This piece is the outer segment of a prosthetic thumb, between its last joint and a rubber tip, and it takes 94 N across the tip, 25 mm from the joint's axis. With x from that axis toward the tip and z to the back, it is carried by a metal tang 5 mm wide and 6 mm high that ends at x 19 and has an M2 cross hole at x 15; it must swing clear of a frame 17 mm wide round the joint, and the rubber tip starts at x 10 with an outline 20.8 mm wide and 19.4 mm high. Indoor use, 150 a year; the tip must stay on, and the fastening should not show.

Joint cover and core for the tip are one PA12 part, powder printed and painted. Two parts would need a joint just where the bending is greatest.

The core starts under the tip at 13 x 10.4 mm, widens to a barb at x 21 and tapers to x 31, so the rubber snaps over it and has backing in a pinch. At its root the load gives 94 x 15 = 1.4 N m, under 10 MPa even with the tang's slot cut out.

The tang slides into that slot, with 0.15 mm above and below, and is held by one M2 screw. The screw's head is sunk into the core, and the rubber covers it.

Round the joint the sides stand 17.6 mm apart, 0.3 mm clear of the frame on each side, and the palm side is open so that the segment can bend. Each side has a shallow round recess with a hole that shows the joint's pin, and a crease.

CAD program (FreeCAD, mm):

```python
"""Thumb end."""

import math
import FreeCAD as App
import Part
from FreeCAD import Vector


def polar(r, angle, u=0, v=0):
    return u + r * math.cos(math.radians(angle)), v + r * math.sin(math.radians(angle))


TANG = 2.5
FORK_END = 8.5
FRAME = 8.5
THUMB_TIP_X, THUMB_TANG_END, THUMB_TANG_SCREW = 10, 19, 15
THUMB_END_RECESS, THUMB_END_CREASE = 9.8, (-2.8, -1.8)  # floor of the round recess and of the crease in each side of the thumb's end
THUMB_END_ROWS = [(-6, -10.2, 10.2, -9, 8.6, 3.4), (3, -10.5, 10.5, -9.6, 9.2, 3.2), (THUMB_TIP_X, -10.4, 10.4, -10, 9.4, 2.5)]


def belt(*corners):
    """A face whose edge runs anticlockwise round circles (u, v, r): r > 0 bulges, none is a sharp corner."""
    corners = [(*c, 0)[:3] for c in corners]
    legs, edges = [], []
    for (u0, v0, r0), (u1, v1, r1) in zip(corners, corners[1:] + corners[:1]):
        out = math.degrees(math.atan2(v1 - v0, u1 - u0) - math.acos((r0 - r1) / math.hypot(u1 - u0, v1 - v0)))
        legs.append((out, Vector(*polar(r0, out, u0, v0), 0), Vector(*polar(r1, out, u1, v1), 0)))
    for (u, v, r), (before, _, start), (after, end, onward) in zip(corners, legs[-1:] + legs, legs):
        if r:
            sweep_angle = (after - before) % 360
            middle = Vector(*polar(r, before + sweep_angle / 2, u, v), 0)
            edges.append(Part.Arc(start, middle, end).toShape())
        edges.append(Part.LineSegment(end, onward).toShape())
    return Part.Face(Part.Wire(edges))


def oblong(u0, u1, v0, v1, r):
    return belt((u0 + r, v0 + r, r), (u1 - r, v0 + r, r), (u1 - r, v1 - r, r), (u0 + r, v1 - r, r))


def across(sketch, y0, y1):
    """Extrudes a side view (x, z) along y."""
    place = App.Placement(Vector(0, y0, 0), App.Rotation(Vector(1, 0, 0), 90))
    return sketch.transformed(place.toMatrix()).extrude(Vector(0, y1 - y0, 0))


def section_at(sketch, x):
    """Stands a section (y, z) up at x."""
    place = App.Placement(Vector(x, 0, 0), App.Rotation(Vector(1, 1, 1), 120))
    return sketch.transformed(place.toMatrix())


def ring(row, count):
    """One section of a skin."""
    x, y0, y1, z0, z1, full = row
    points = []
    for k in range(count):
        c, s = polar(1, 360 * k / count - 90)
        r = (abs(c) ** full + abs(s) ** full) ** (-1 / full)
        points.append(Vector(x, (y0 + y1) / 2 + (y1 - y0) / 2 * r * c, (z0 + z1) / 2 + (z1 - z0) / 2 * r * s))
    curve = Part.BSplineCurve()
    curve.interpolate(Points=points, PeriodicFlag=True, Parameters=[float(k) for k in range(count + 1)])
    # the seam runs where the crease is cut
    curve.insertKnot(5.2)
    curve.setOrigin(7)
    return Part.Wire([curve.toShape()])


def skin(rows, count=20, steps=14):
    """A smooth solid through the rows."""
    spans = [math.hypot(b[0] - a[0], max(abs(v - u) for u, v in zip(a[1:5], b[1:5]))) for a, b in zip(rows, rows[1:])]
    rates = [[(v - u) / h for u, v in zip(a, b)] for a, b, h in zip(rows, rows[1:], spans)]
    tangents = [rates[0], *([2 * p * q / (p + q) if p * q > 0 else 0 for p, q in zip(a, b)] for a, b in zip(rates, rates[1:])), rates[-1]]
    sections = []
    for i in range(steps + 1):
        s, k = i * sum(spans) / steps, 0
        while k < len(spans) - 1 and s > spans[k]:
            s, k = s - spans[k], k + 1
        t, h = s / spans[k], spans[k]
        row = [(1 + 2 * t) * (1 - t) ** 2 * a + t * (1 - t) ** 2 * h * p + t * t * (3 - 2 * t) * b + t * t * (t - 1) * h * q for a, b, p, q in zip(rows[k], rows[k + 1], tangents[k], tangents[k + 1])]
        sections.append(ring(row, count))
    return Part.makeLoft(sections, True, False, False, 8)


THUMB_CORE = ((6.5, 5.2, 11), (3.4, 2.6, 21))
BARB = 0.5


def tip_core(size, x, start=0):
    """The barbed core that a rubber tip is pushed over and bonded to, with rubber-toughened cyanoacrylate."""
    (w, h, barb), (nose_w, nose_h, end) = size
    core = section_at(oblong(-w, w, -h, h, 2.5), x + start).extrude(Vector(barb - start, 0, 0))
    sections = [
        section_at(oblong(-w - BARB, w + BARB, -h - BARB, h + BARB, 2.5 + BARB), x + barb),
        section_at(oblong(-nose_w, nose_w, -nose_h, nose_h, nose_h - 0.2), x + end),
    ]
    return core, Part.makeLoft([section.OuterWire for section in sections], True)


def recess(radius, x0, x1, low, high):
    """The outline (x, z) of a round recess with a crease running through it."""
    u_low, u_high = math.sqrt(radius**2 - low**2), math.sqrt(radius**2 - high**2)
    upper = Part.Arc(Vector(u_high, high, 0), Vector(0, radius, 0), Vector(-u_high, high, 0)).toShape()
    back = Part.makePolygon([Vector(-u_high, high, 0), Vector(x0, high, 0), Vector(x0, low, 0), Vector(-u_low, low, 0)])
    lower = Part.Arc(Vector(-u_low, low, 0), Vector(0, -radius, 0), Vector(u_low, low, 0)).toShape()
    front = Part.makePolygon([Vector(u_low, low, 0), Vector(x1, low, 0), Vector(x1, high, 0), Vector(u_high, high, 0)])
    return Part.Face(Part.Wire([upper, *back.Edges, lower, *front.Edges]))


cover = skin(THUMB_END_ROWS, count=24)
cover = cover.common(across(belt((0, 0, 5.2), (7, -6), (8.6, -11), (12, -11), (12, 11), (3, 11), (0, 6.8)), -12, 12))
cover = cover.cut(across(belt((-8, -12), (FORK_END + 0.1, -12), (FORK_END + 0.1, 5.5), (-8, 5.5)), -FRAME - 0.3, FRAME + 0.3))
for piece in tip_core(THUMB_CORE, THUMB_TIP_X, -1):
    cover = cover.fuse(piece)
cover = cover.cut(across(belt((8, -5.6), (11, -3.15), (THUMB_TANG_END + 0.3, -3.15), (THUMB_TANG_END + 0.3, 3.15), (8, 3.15)), -TANG - 0.2, TANG))

# A clearance hole for the tang's screw, and room for the head above it
cover = cover.cut(Part.makeCylinder(2.3 / 2, 7, Vector(THUMB_TANG_SCREW, 1.2, 0), Vector(0, 1, 0)))
cover = cover.cut(Part.makeCylinder(4.3 / 2, 4, Vector(THUMB_TANG_SCREW, 4.2, 0), Vector(0, 1, 0)))

for side in (1, -1):
    cover = cover.cut(across(recess(3, -6, THUMB_TIP_X + 1, *THUMB_END_CREASE), side * THUMB_END_RECESS, side * 12))
    cover = cover.cut(Part.makeCylinder(3.6 / 2, 6, Vector(0, side * (THUMB_END_RECESS - 2), 0), Vector(0, side, 0)))  # shows the joint's pin

result = cover
Part.show(result)
```
